We need the screwed cap that closes a small quarter-turn solvent valve, guides its spindle and limits its turn. Heights are from the pipe's axis, in mm.

- **Valve body:** top at 26. Its hole is threaded M28 x 1.5 down to 16 and ends at 13 on a shoulder, 24 inside and 26.5 outside. A set screw at 21 locks the cap.
- **Plug:** a taper plug whose top is at 12.5. An O-ring 10 x 3 lies on it, and the cap must press that ring so that it seals and pushes the plug into its seat.
- **Spindle:** 9.9 across. A 3 mm pin crosses it at 47 and sticks out to 11.5 from the axis. It points right when open and rearward when shut.
- **Knob:** underside at 63; turned with 1 N m.

At 6.9 bar the liquid can push up with 0.69 × 452 = 312 N. Isopropanol or PGMEA, 15 to 40 °C; 60 a year.

One turned PTFE piece does all three jobs: it closes the valve, guides the spindle and stops the pin. PTFE resists both solvents and needs no grease on the spindle.

- **Nose:** 26 across, it lands on the body's shoulder at 13. The fitter cannot overtighten the ring, because the gap is set by the parts.
- **Ring's recess:** 17 across and 2 deep. With the 0.5 mm above the plug that leaves 2.5 mm for a 3 mm cord, so it is squeezed by 17% and keeps pushing the plug down.
- **Thread:** about 8 mm engaged, which carries the 312 N easily.
- **Guide:** a 10 mm bore, 30 mm long from the recess to the stop, keeps the spindle upright.
- **Flats:** 24 across, from 36 up, 10 mm clear of the body for a spanner.
- **Stop:** a quarter of the top is milled away down to 45. Its two walls lie 1.5 mm off the axis, the pin's radius, so the pin turns exactly 90°. The quarter is milled last, with each cap screwed home and locked in its own body and the plug left out, so that it faces right and rearward. Milled beforehand, it would face whatever way the thread gives where the nose lands, and at its stops the valve might be neither fully open nor fully shut. Turning the cap back to suit won't do, as a third of a turn takes all 0.5 mm of squeeze off the ring. The two are then marked as a pair, and the fitter locks the cap at that mark; a spare cap has to be milled in the body that it will close. The flats are milled first, for the spanner, so their angle to the quarter varies, but at any angle the walls reach past the pin's end.

The part in CadQuery (millimetres):

```python
"""Hand valve gland."""

import cadquery as cq

PLUG_HALF = 13
GLAND_D = 28
GLAND_TOP = 50
SPINDLE_D = 10
GLAND_FLATS = 24
GLAND_FLATS_Z = 36
GLAND_RECESS = (17, 2)
STOP_PIN_D = 3
STOP_PIN_Z = 47

crest, nose = GLAND_D / 2, GLAND_D / 2 - 1

body = (
    cq.Workplane("XZ")
    .moveTo(SPINDLE_D / 2, PLUG_HALF)
    .lineTo(nose, PLUG_HALF)
    .lineTo(nose, PLUG_HALF + 4)
    .lineTo(crest, PLUG_HALF + 5)
    .lineTo(crest, GLAND_TOP - 2)
    .tangentArcPoint((-2, 2), relative=True)
    .lineTo(SPINDLE_D / 2, GLAND_TOP)
    .close()
    .revolve(360, (0, 0), (0, 1))
)

recess = (
    cq.Workplane("XY", origin=(0, 0, PLUG_HALF))
    .circle(GLAND_RECESS[0] / 2)
    .extrude(GLAND_RECESS[1])
)

flats = (
    cq.Workplane("XY", origin=(0, 0, GLAND_FLATS_Z))
    .pushPoints([(0, side * (GLAND_FLATS / 2 + 2)) for side in (-1, 1)])
    .rect(GLAND_D, 4)
    .extrude(GLAND_TOP - GLAND_FLATS_Z)
)

# the stop pin's quarter turn, milled last with the gland screwed home in its own body
quarter_turn = cq.Workplane(
    "XY", origin=(-STOP_PIN_D / 2, -STOP_PIN_D / 2, STOP_PIN_Z - 2)
).box(GLAND_D, GLAND_D, GLAND_D, centered=False)

result = body.cut(recess).cut(flats).cut(quarter_turn)
```
